Water reaches our monitor's nozzle still swirling from three bends, and that breaks up the jet. We want two identical plates that cross at a right angle on the pipe's axis and split the flow into four. You are designing that one plate.

They sit in a 60 mm bore, 80.4 mm long, closed at both ends by shoulders of 58 mm bore. They go in from one end before the pipe is screwed together, and must need no other fixing. Water and foam solution pass at about 14 m/s, sometimes with grit. The plates should block less than a tenth of the bore. Quantity: 600 a year.

The plate is 59.7 × 80 mm, so it drops into the bore with 0.3 mm to spare and the 58 mm shoulders catch its corners at both ends. The pipe itself holds it.

A slot 2.2 mm wide runs from one end to just past half length, 40.1 mm. Turn the second plate end for end and the two slide into each other until their ends are level. One drawing serves both, and no weld is needed.

At 2 mm thick the cross covers about 235 mm² of the bore's 2,827 mm², or 8%. Stainless 304 stands up to foam and grit at that thickness without a coating. The outline is flat, so it is laser-cut, and tumbling takes the burr off edges that lie in the stream. The outer corners have a 0.6 mm radius.

The part in OpenSCAD (millimetres):

```openscad
// Vane.

$fn = 96;

SHEET = 2;
VANE_WIDTH = 60;
VANE_LENGTH = 80;

half = VANE_WIDTH / 2 - 0.15;
slot = SHEET / 2 + 0.1;
corner = 0.6;
eps = 0.01;

module vane_outline() {
    difference() {
        translate([-half, 0])
            offset(r = corner) offset(delta = -corner)
                square([2 * half, VANE_LENGTH]);
        translate([-slot, -eps])
            square([2 * slot, VANE_LENGTH / 2 + 0.1 + eps]);
    }
}

linear_extrude(SHEET) vane_outline();
```
